- Soft gripping end for one finger of a robot's gripper. The operator tells the two fingers apart on a screen by colour; this one is blue.
- Finger end: a nylon bar 16 mm thick and 35 high. Datum: the bar's end; its last 57 mm are free for the tip.
- With the gripper shut, the bar's gripping face is 4 mm from the plane where the two tips meet.
- Grip: 155 N, on metal, plastic, card or cloth, wet or oily, with up to 5 kg held.
- It must stay on when it drags over an edge, and be replaceable.
- 60 a year.

Oil rules out natural rubber, so the tip is a boot of NBR, pressed and cured round a core. A boot cannot peel off as a flat pad can, and a little adhesive holds it on the bar.

It is 60 mm long and closed at the end by 3 mm. The gripping wall is 3 mm with ribs 1 mm high, which fills the 4 mm to the meeting plane. The sides are 5.5 mm thick and bring the height to 46 mm, so the pad is wider than the bar.

Seven ribs, each 3 mm wide at 6 mm pitch, run lengthways, and water and oil escape between them. At full grip they press with 155 / (7 × 3 × 60) = 0.12 MPa. The back has the same ribs. The cavity has one section all along, so the core pulls straight out.

The part in CadQuery (millimetres):

```python
"""Blue finger tip."""

import cadquery as cq

CORE_H = 35
FINGER_T = 16
TIP_L = 60
TIP_WALL = 3
TIP_H = 46
TIP_RIBS = 7


def make_finger_tip():
    """A rubber boot, ribbed on face and back; its mouth is at x = 0, and the finger's face at y = 0."""
    tip = (
        cq.Workplane("YZ", origin=(0, FINGER_T / 2, 0))
        .rect(FINGER_T + 2 * TIP_WALL, TIP_H)
        .extrude(TIP_L)
        .edges("|X")
        .fillet(2)
        .rarray(FINGER_T + 2 * TIP_WALL, (TIP_H - 10) / (TIP_RIBS - 1), 2, TIP_RIBS)
        .rect(2, 3)
        .extrude(TIP_L)
    )
    core = cq.Workplane("XY").box(TIP_L - TIP_WALL, FINGER_T, CORE_H, centered=(False, False, True))
    return tip.cut(core)


result = make_finger_tip()
```
